- Keeps a quadcopter's battery plug upright on its lid, so that the pilot can connect and disconnect with one hand.
- The plug is an XT30: 10.2 x 5.2 mm in section, one end rounder than the other, and 9.6 mm high. Each broad side has a finger recess 6 mm wide, 2.2 mm high and 0.4 mm deep, starting 1 mm above its foot. Two soldered leads leave downward, 5 mm apart.
- The lid is 2 mm thick, with two 2.2 mm holes 20.4 mm apart and a window 15.4 mm wide between them for the leads, which the holder has to bridge.
- Unplugging pulls with 15 N, and plugging in pushes down.
- It gets knocked in crashes.
- 2,000 a year.

The plug has to resist 15 N upward, a push downward and crash knocks, yet go in without screws of its own. A TPU moulding can stretch over it and then grip.

A tower, 13.2 x 8 mm and 9.6 mm high, surrounds the plug. Its pocket follows the plug's uneven outline and is 0.1 mm tight on every side. Two barbs stand 0.3 mm out of its walls. The plug pushes those walls out by the 0.1 mm, so the barbs reach 0.3 mm into the 0.4 mm finger recesses. They are 5.6 mm wide, so 15 N presses on them with 15 / (2 x 5.6 x 0.3) = 4.5 MPa.

The pocket's floor is a ledge 1.6 mm above the lid. It takes the push, and the leads pass through its 8.6 x 3.8 mm opening. The plug stands 1.6 mm proud of the tower, clear for its mate.

A 2 mm foot, 27.4 mm long, spreads to two ears over the lid's holes for M2 screws and nuts. The tower has 0.7 degrees of draft. The grip needs a pull test.

The model, in FreeCAD:

```python
"""Plug holder."""

import math

import FreeCAD as App
import Part
from FreeCAD import Vector

M2_CLEAR = 2.2
BUTTON_H = 1.3
SOLE_T = 1.5
ARM_T = 4
FLOOR_T = 1.5
BAY_H = 20
TOP_T = 2
Z_SOLE = BUTTON_H
Z_ARM = Z_SOLE + SOLE_T
Z_DECK = Z_ARM + ARM_T
Z_BAY = Z_DECK + FLOOR_T
Z_TOP = Z_BAY + BAY_H
Z_ROOF = Z_TOP + TOP_T
DRAFT = 0.7
HOLDER_X = 10.2
PLUG_W = 10.2
PLUG_T = 5.2
PLUG_H = 9.6
PLUG_PROUD = 1.6
PLUG_GRIP, RECESS_W, RECESS_H, RECESS_DEPTH, RECESS_Z = 0.2, 6, 2.2, 0.4, 1  # the holder squeezes the plug and catches in its finger recesses
HOLDER_W, HOLDER_D, HOLDER_T, EAR_D, TOWER_W, TOWER_D, TOWER_H = 27.4, 10.8, 2, 9, 13.2, 8, 9.6
Z_PLUG = Z_ROOF + TOWER_H + PLUG_PROUD - PLUG_H


def rounded(corners):
    """A polygon with rounded corners; the third number in a corner is its own radius."""
    points = [Vector(x, y, 0) for x, y, r in corners]
    count = len(points)
    arcs = []
    for i, p in enumerate(points):
        r = corners[i][2]
        back = (points[i - 1] - p).normalize()
        ahead = (points[(i + 1) % count] - p).normalize()
        half = back.getAngle(ahead) / 2
        setback = r / math.tan(half)
        middle = p + (back + ahead).normalize() * (r / math.sin(half) - r)
        arcs.append((p + back * setback, middle, p + ahead * setback))
    edges = []
    for i, arc in enumerate(arcs):
        edges.append(Part.Arc(*arc).toShape())
        edges.append(Part.LineSegment(arc[2], arcs[(i + 1) % count][0]).toShape())
    return Part.Wire(edges)


def rounded_rectangle(width, depth, r):
    x, y = width / 2, depth / 2
    return rounded([(-x, -y, r), (x, -y, r), (x, y, r), (-x, y, r)])


def plug_outline(play=0.0):
    """The section of an XT30 plug: its round end is the minus side."""
    w, t = PLUG_W / 2 + play, PLUG_T / 2 + play
    return rounded([(-w, -t, 1.8), (w, -t, 0.5), (w, t, 0.5), (-w, t, 1.8)])


side = [(TOWER_W / 2 + 0.6, HOLDER_D / 2, 1.5), (TOWER_W / 2 + 2, EAR_D / 2, 1.5), (HOLDER_W / 2, EAR_D / 2, 3)]
side += [(x, -y, r) for x, y, r in reversed(side)]
plate = Part.Face(rounded(side + [(-x, -y, r) for x, y, r in side])).extrude(Vector(0, 0, HOLDER_T))

inset = TOWER_H * math.tan(math.radians(DRAFT))
tower_foot = rounded_rectangle(TOWER_W, TOWER_D, 1.5)
tower_top = rounded_rectangle(TOWER_W - 2 * inset, TOWER_D - 2 * inset, 1.5 - inset)
tower_top.translate(Vector(0, 0, TOWER_H))
tower = Part.makeLoft([tower_foot, tower_top], True, True)
tower = tower.makeChamfer(0.4, [e for e in tower.Edges if e.BoundBox.ZMin > TOWER_H - 0.01])
holder = plate.fuse(tower).removeSplitter()

plug = Part.Face(plug_outline(-PLUG_GRIP / 2)).extrude(Vector(0, 0, PLUG_H))
plug.translate(Vector(0, 0, Z_PLUG - Z_ROOF))
holder = holder.cut(plug)

foot, wall = Z_PLUG - Z_ROOF + RECESS_Z + 0.1, PLUG_T / 2
barb_x = RECESS_W / 2 - 0.2
barbs = []
for sy in (1, -1):  # two barbs take the pull of unplugging
    corners = [(wall, foot), (wall - RECESS_DEPTH, foot), (wall - RECESS_DEPTH, foot + 0.8), (wall, foot + RECESS_H - 0.2)]
    points = [Vector(-barb_x, sy * y, z) for y, z in corners]
    barbs.append(Part.Face(Part.makePolygon(points + points[:1])).extrude(Vector(2 * barb_x, 0, 0)))
holder = holder.multiFuse(barbs).removeSplitter()

# the way for the leads leaves a ledge that takes the push of the battery's socket
leads = Part.Face(rounded_rectangle(PLUG_W - 1.6, PLUG_T - 1.4, 1.2)).extrude(Vector(0, 0, TOWER_H))
holder = holder.cut(leads)

for x in (HOLDER_X, -HOLDER_X):
    holder = holder.cut(Part.makeCylinder(M2_CLEAR / 2, HOLDER_T + 2, Vector(x, 0, -1)))

result = holder.removeSplitter()
Part.show(result)
```
